This is the diving lip of a trolled lure. It must take the lure down at 3 to 7 km/h, survive rocks and be hard to see. Datum: the chin, with x outward along the lip's top face and y up from it.

The body holds it in a pocket whose roof is at about y = 0.1. This is 12.3 mm wide and 6.7 mm high as far as x = −5.5, then opens to 18.9 × 8.4 mm at its end, x = −18.4. The body closes round the lip from both sides.

A 1.8 mm wire lies on the centre plane. Its tow eye is centred at (46, 1.8), with a 2.5 mm centreline radius. Two strands run back at y = −5.2 and −7.1. The upper one ends in a tag turned up at x = −9.

Proof load: 300 N at the eye, 28° above the x axis, which puts 5 N m on the neck with the underside in tension. Reach at most 100 mm. Simple tools, no side actions; 20,000 needed yearly.

Clear polycarbonate answers both the rocks and the need to be hard to see. It is injection moulded with the flat top on the parting, so every slot and edge draws one way.

The blade is 72.5 mm long and 35 mm wide, a first size for the tank. It thins from 3.7 mm to 1.8 mm at the tip, and a keel 5 mm wide and 5.2 mm deep stiffens its middle.

At the chin the neck is 12 × 6.4 mm. Less the wire's groove it has about 70 mm³ of section modulus, so 5 N m alone would give some 70 MPa, above the 62 MPa yield. The upper strand therefore seats in the groove, to be bonded there and share the tension. Small lugs flank it at x = 31.

The tang widens to 18.6 mm, so it cannot leave the 12.3 mm opening. Two blind corings lighten its 8.2 mm section. The slots for the eye and tag are 2.2 mm wide, 0.2 mm a side over the wire.

CAD program (CadQuery, mm):

```python
"""Lip."""

import math

import cadquery as cq

DRAFT = 0.6
GAP = 0.15
LIP_L, LIP_T, TIP_T, TAPER_FROM, LIP_ROUND, LIP_DRAFT = 72.5, 3.7, 1.8, 48, 0.6, 1
NECK = [(6.5, -5), (10, -LIP_T)]  # where the underside rises from the neck to the blade
LIP_W, CROWN_R, SHOULDER = 35, 90, [(-2, 4), (9.5, 11.5), (16.5, 13.5)]  # full width, crown's radius, (x, half width)
KEEL_W, KEEL_T, ROOT_L, ROOT_T, LUG_AT, LUG_R = 5, 5.2, 4.5, 6.4, (31, -4.1), 2.2
ROOT_W, TANG_L, TANG_W, TANG_T = 12, 18, 18.6, 8.2
CHIN, HEEL = -5.5, -7.5  # behind the chin's wall the tang deepens to take in both strands
DOVETAIL = [(CHIN, ROOT_W / 2), (-9, 8)]  # and widens from flank to flank
CORING_AT, CORING_PITCH, CORING_L, CORING_W, CORING_FLOOR = -11.3, 8.6, 9.4, 2.4, 3
WIRE_D, BEND_R = 1.8, 2.5
TOW_AT = 46
UPPER_STRAND = -5.2
GROOVE, SLOT_PLAY = WIRE_D + 0.4, 0.5  # room for the bender's scatter, filled with epoxy
TAG_AT = -9


def tang(length):
    """The tang's outline from the side, and from above."""
    side = [(-length, 0), (-length, -TANG_T), (HEEL, -TANG_T), (CHIN, -ROOT_T)]
    half = [(ROOT_L, ROOT_W / 2), *DOVETAIL, (-length, TANG_W / 2)]
    return side, half + [(x, -z) for x, z in reversed(half)]


top = "XZ"  # the top face, looking down into the lip
slot_end, slot_l = TOW_AT + BEND_R + WIRE_D / 2 + SLOT_PLAY, 3 * BEND_R + GROOVE
tang_side, tang_plan = tang(TANG_L)

# tang, root and keel
keel_bar = (
    cq.Workplane(top)
    .center((LIP_L - TIP_T) / 2, 0)
    .rect(LIP_L - TIP_T, KEEL_W)
    .extrude(TANG_T, taper=LIP_DRAFT)
)
keel_side = (
    cq.Workplane("XY")
    .polyline([
        (LIP_L, -TIP_T / 2), (LIP_L, 0), *tang_side,
        (ROOT_L - 2 * GAP, -ROOT_T), (ROOT_L, -KEEL_T), (TAPER_FROM, -KEEL_T),
    ])
    .tangentArcPoint((LIP_L, -TIP_T / 2), relative=False)
    .close()
    .extrude(TANG_W, both=True)
)
# lugs each side of the upper strand
lugs = cq.Workplane("XY").moveTo(*LUG_AT).circle(LUG_R).extrude(TANG_W, both=True)
# blind corings, which also take up surplus epoxy
corings = (
    cq.Workplane(top, origin=(CORING_AT, -CORING_FLOOR, 0))
    .pushPoints([(0, -CORING_PITCH / 2), (0, CORING_PITCH / 2)])
    .slot2D(CORING_L, CORING_W)
    .extrude(TANG_T, taper=-LIP_DRAFT)
)
keel = (
    cq.Workplane(top)
    .polyline(tang_plan)
    .close()
    .extrude(TANG_T, taper=LIP_DRAFT)
    .union(keel_bar)
    .intersect(keel_side.union(lugs))
    .cut(corings)
)

# blade
tip_r = LIP_W / 2
tip_x = LIP_L - tip_r
blade = (
    cq.Workplane(top)
    .moveTo(LIP_L, 0)
    .threePointArc(
        (tip_x + tip_r * math.sqrt(0.5), tip_r * math.sqrt(0.5)), (tip_x, tip_r)
    )
    .tangentArcPoint(SHOULDER[-1], relative=False)
    .polyline([*SHOULDER[-2::-1], (SHOULDER[0][0], 0)], includeCurrent=True)
    .mirrorX()
    .extrude(ROOT_T, taper=LIP_DRAFT)
)
# crowned underside, thick at the neck and thin at the tip
crown = (
    cq.Workplane("XY")
    .polyline([
        (LIP_L, -TIP_T), (LIP_L + 1, 1), (-TANG_L, 1), (-TANG_L, NECK[0][1]),
        *NECK, (TAPER_FROM, -LIP_T),
    ])
    .tangentArcPoint((LIP_L, -TIP_T), relative=False)
    .close()
    .revolve(360, (0, CROWN_R), (1, CROWN_R))
)
lip = (
    blade.intersect(crown)
    .edges("%BSPLINE")
    .filter(lambda e: e.Center().x > SHOULDER[-1][0] + 1 and e.Center().y < -TIP_T + GAP)
    .fillet(LIP_ROUND)
    .union(keel)
)

# slots for the tow eye and the wire's tag
tow_slot = (
    cq.Workplane(top)
    .center(slot_end - slot_l / 2, 0)
    .slot2D(slot_l, GROOVE)
    .extrude(ROOT_T, taper=-DRAFT)
)
tag_slot = (
    cq.Workplane(top)
    .center(TAG_AT - WIRE_D / 2 - SLOT_PLAY + (BEND_R + GROOVE) / 2, 0)
    .slot2D(BEND_R + GROOVE, GROOVE)
    .extrude(ROOT_T, taper=-DRAFT)
)
# groove; the upper strand seats on its floor
groove = (
    cq.Workplane(top)
    .workplane(offset=-UPPER_STRAND - WIRE_D / 2 - GAP / 3)
    .slot2D(2 * (slot_end + GAP), GROOVE + GAP)
    .extrude(KEEL_T, taper=-LIP_DRAFT)
)

result = lip.cut(tow_slot).cut(tag_slot).cut(groove)
```
